A motor-driven screw moves a beaker slide by 88 mm. The runner joins the screw's nut to the slide and runs on two rods. 1,600 a year. Origin on the screw, x up, y across.

- Rods: ground steel, 6 mm, at y ±26, between frame ends 130 mm apart.
- Nut: barrel 10.2 mm, flange on the motor's side with M3 screws at x ±8.
- The frame's upper web lies at x = 23, with a lengthwise slot 12 mm wide. The surrounding opening is 66 mm wide.
- The slide's lower edge is at x = 39.6. The runner meets it 3 mm higher, between two cheeks 10 mm apart, and is held by two M3 screws, 12 mm apart along the travel.
- Motor screws, on a 31 mm square round the screw, must be reachable with the runner in place.
- A home sensor, 5 mm across, reads the runner's face on the motor's side, at x = 9.5, y = -27. It stands 8 mm in from the frame's end, and 2 mm from the runner at the end of the stroke.
- Drive force 15 N, 60 N at peak. Tipping up to 0.8 N m, until runways catch the slide.
- No lubrication; drips possible.

Running dry on ground steel in a wet place suits acetal, which can be both body and bearing. So there are no separate bushes: the rods run in reamed 6.1 mm bores, 26 mm long, with 0.1 mm of play. It is milled in two set-ups, and both bores are reamed in the first, which keeps them parallel.

A neck 10 mm wide rises through the frame's slot with 1 mm on each side. It goes 3 mm up between the slide's cheeks and keys it across the travel. Along the travel nothing keys it: there the clamp of the two M3 screws carries the drive force. At a friction of 0.2, the peak of 60 N asks 150 N of each screw. Its foot is rounded by 3.5 mm.

The body's top stops at x = 12.5, so a driver passes above it to the upper two motor screws. For the lower two there are 5.5 mm holes right through.

The body is 63 mm wide, 1.5 mm clear of the opening on each side. Its length of 26 mm, with the 88 mm stroke, leaves 16 mm between the frame's ends for the nut's flange, the home sensor and clearance.

CAD program (build123d, mm):

```python
"""Slide runner. ."""

import math
from build123d import *

PITCH = {2.5: 0.45, 3: 0.5, 4: 0.7, 5: 0.8, 6: 1, 8: 1.25}  # ISO 261 coarse threads
LEAD_IN = 0.5
ACCESS_D = 5.5
DECK_Z = 95
NEMA17 = (42.3, 31, 22)
FRAME_T = 2
ROD_Y = 26
ROD_D = 6
SLIDE_WEB = 23
SLIDE_RUNNER = (70, 96)
RUNNER_BACK = 12.5
SLIDE_AXIS_Z = DECK_Z - FRAME_T - SLIDE_WEB
SLIDE_SCREWS_U = (77, 89)
SLIDE_LOW_Z = 109.6
NECK_HALF, NECK_UP = 5, 3  # the runner's neck stands up between two cheeks of the slide, and keys it
ADD = Mode.ADD
CUT = Mode.SUBTRACT
ORIGIN = [(0, 0)]
AXES = {"x": (Plane.YZ, Vector(1, 0, 0)), "y": (Plane.XZ, Vector(0, 1, 0)), "z": (Plane.XY, Vector(0, 0, 1))}


def square_of(side, centre=(0, 0)):
    return [(centre[0] + i * side / 2, centre[1] + j * side / 2) for i in (-1, 1) for j in (-1, 1)]


def outline(corners):
    """A polygon; a third number rounds that corner."""
    points = [c[:2] for c in corners]
    turning = sum(a[0] * b[1] - a[1] * b[0] for a, b in zip(points, points[1:] + points[:1]))
    with BuildSketch() as sketch:
        Polygon(*(points if turning > 0 else points[::-1]), align=None)
        for a, b, radius in (c for c in corners if len(c) > 2 and c[2]):
            fillet(sketch.vertices().sort_by_distance((a, b, 0))[0], radius)
    return sketch.sketch


def mirrored(half):
    """The corners of an outline that is symmetric about its first axis."""
    return half + [(c[0], -c[1], *c[2:]) for c in half[::-1]]


def both(half):
    return -half, half


def laid(plan, axis, level):
    plane, way = AXES[axis]
    return Pos(way * level) * (plane * plan)


def prism(plan, start, end, axis="z", mode=ADD):
    return extrude(laid(plan, axis, start), amount=abs(end - start), dir=AXES[axis][1] * math.copysign(1, end - start), mode=mode)


def facing(spots, level, axis="z", way=1):
    """Places whose z points along the axis, or against it."""
    plane, along = AXES[axis]
    return [Plane(plane.from_local_coords((a, b, 0)) + along * level, plane.x_dir, along * way).location for a, b in spots]


def turned(profile, spots=ORIGIN, level=0, axis="z", way=1, mode=ADD):
    """A profile of (radius, height) revolved at each spot."""
    solid = Solid.revolve((Plane.XZ * outline(profile)).faces()[0], 360, Axis.Z)
    add([solid.moved(place) for place in facing(spots, level, axis, way)], mode=mode)


def hole(d, start, end, spots=ORIGIN, axis="z", sink=0, counter=None, draft=0):
    """A hole from the face at start; sink: the mouth of a 90 degree cone; counter: (diameter, depth)."""
    length = abs(end - start)
    mouth = [(sink / 2, 0), (d / 2, (sink - d) / 2)] if sink else [(counter[0] / 2, 0), (counter[0] / 2, counter[1]), (d / 2, counter[1])] if counter else [(d / 2, 0)]
    turned([(0, 0), *mouth, (d / 2 - length * math.tan(math.radians(draft)), length), (0, length)], spots, start, axis, math.copysign(1, end - start), CUT)


def tapped(size, start, end, spots=ORIGIN, axis="z"):
    """A blind thread, with the tap drill two pitches deeper."""
    length, core = abs(end - start), (size - PITCH[size]) / 2
    floor = length + 2 * PITCH[size]
    turned([(0, 0), (size / 2, 0), (size / 2, length), (core, length), (core, floor), (0, floor + 0.6 * core)], spots, start, axis, math.copysign(1, end - start), CUT)


def runner_holes(length):
    hole(10.5, 0, length)
    hole(ACCESS_D, 0, length, square_of(NEMA17[1])[:2])  # the other two screws of the motor lie beside the runner
    hole(ROD_D + 0.1, 0, length, [(0, y) for y in both(ROD_Y)], sink=ROD_D + 1.1)
    tapped(3, 0, 8, [(x, 0) for x in both(8)])


with BuildPart() as runner:
    length, top = SLIDE_RUNNER[1] - SLIDE_RUNNER[0], SLIDE_LOW_Z + NECK_UP - SLIDE_AXIS_Z
    prism(outline(mirrored([(-21, 31.5, 2), (RUNNER_BACK, 31.5, 2), (RUNNER_BACK, NECK_HALF, 3.5), (top - LEAD_IN, NECK_HALF), (top, NECK_HALF - LEAD_IN)])), 0, length)
    runner_holes(length)
    tapped(3, top, top - 9, [(0, u - SLIDE_RUNNER[0]) for u in SLIDE_SCREWS_U], "x")

result = runner.part
```
